We need 200 small gears a year to turn a robot's head. Each sits on a gear motor's 6 mm shaft and drives an acetal wheel of 80 teeth, module 1, 20° pressure angle, at a centre distance of 52 mm. Measured from the motor's front face, the wheel's teeth run from 7.6 to 15.6 mm, and the shaft ends at 21 mm, with a flat 2.5 mm from its axis over the last 12 mm. Above its teeth the wheel carries screw heads out to a radius of 36.5 mm. The motor gives 0.35 N m, and 1 N m when stalled. The gear runs dry, reverses often and must be removable.

A centre distance of 52 mm leaves the pinion 104 − 80 = 24 teeth. Brass runs well dry against acetal and cuts cleanly, so the blank is turned and reamed from C360 bar and the teeth are hobbed.

The teeth are 8 mm wide, the same as the wheel's. At stall the tooth force is 1 / 0.012 = 83 N, and the root sees 83 / (8 × 0.34) = 31 MPa, which brass takes easily.

A 7 mm long hub above the teeth takes an M3 set screw, 19.1 mm from the motor's face, near the end of the shaft's flat. The hub is 16 mm across. That is less than the 21.5 mm root circle, so the hob runs out freely, and it leaves 7.5 mm to the wheel's screw heads. Five millimetres of thread remain between the hub's outside and the bore.

CAD program (CadQuery, mm):

```python
"""Pan pinion. z = 0 is the end of its teeth toward the motor, 7.6 mm from the motor's front face."""

import math
import cadquery as cq

GEAR_MOTOR_SPUR_SHAFT = 6  # shaft diameter
MOTOR_SHAFT_D = GEAR_MOTOR_SPUR_SHAFT
MODULE = 1
PINION_TEETH = 24
TOOTH_W = 8
BACKLASH = 0.1
PINION_HUB_D = 16
PINION_HUB_H = 7


def teeth(count):
    """The outline of a 20 degree involute wheel, with a tooth on +x."""
    pitch_r, angle = MODULE * count / 2, math.radians(20)
    base_r, root_r, tip_r = pitch_r * math.cos(angle), pitch_r - 1.25 * MODULE, pitch_r + MODULE

    def flank(r, side, k):
        roll = math.acos(min(base_r / r, 1))
        half = (math.pi * MODULE / 2 - BACKLASH) / (2 * pitch_r) + math.tan(angle) - angle - math.tan(roll) + roll
        turn = side * half + 2 * math.pi * k / count
        return r * math.cos(turn), r * math.sin(turn)

    outline = cq.Workplane("XY").moveTo(*flank(root_r, -1, 0))
    for k in range(count):
        rise, fall = ([flank(r, side, k) for r in (root_r, pitch_r, tip_r)] for side in (-1, 1))
        if k:
            outline = outline.lineTo(*rise[0])
        outline = outline.threePointArc(rise[1], rise[2]).lineTo(*fall[2]).threePointArc(fall[1], fall[0])
    return outline.close()


PINION_SET_Z = TOOTH_W + PINION_HUB_H / 2

wheel = (
    teeth(PINION_TEETH)
    .extrude(TOOTH_W)
    .faces(">Z")
    .workplane()
    .circle(PINION_HUB_D / 2)
    .extrude(PINION_HUB_H)
    .faces(">Z")
    .workplane()
    .hole(MOTOR_SHAFT_D)
)

# chamfers at both ends of the bore
reach = MOTOR_SHAFT_D / 2 + 1
wheel = (
    wheel.edges("%CIRCLE")
    .edges(
        cq.selectors.BoxSelector(
            (-reach, -reach, -1), (reach, reach, TOOTH_W + PINION_HUB_H + 1), boundingbox=True
        )
    )
    .chamfer(0.3)
)

# set screw hole, through the +y side of the hub
set_screw = cq.Workplane("XZ", origin=(0, 0, PINION_SET_Z)).circle(3 / 2).extrude(-PINION_HUB_D)

result = wheel.cut(set_screw)
```
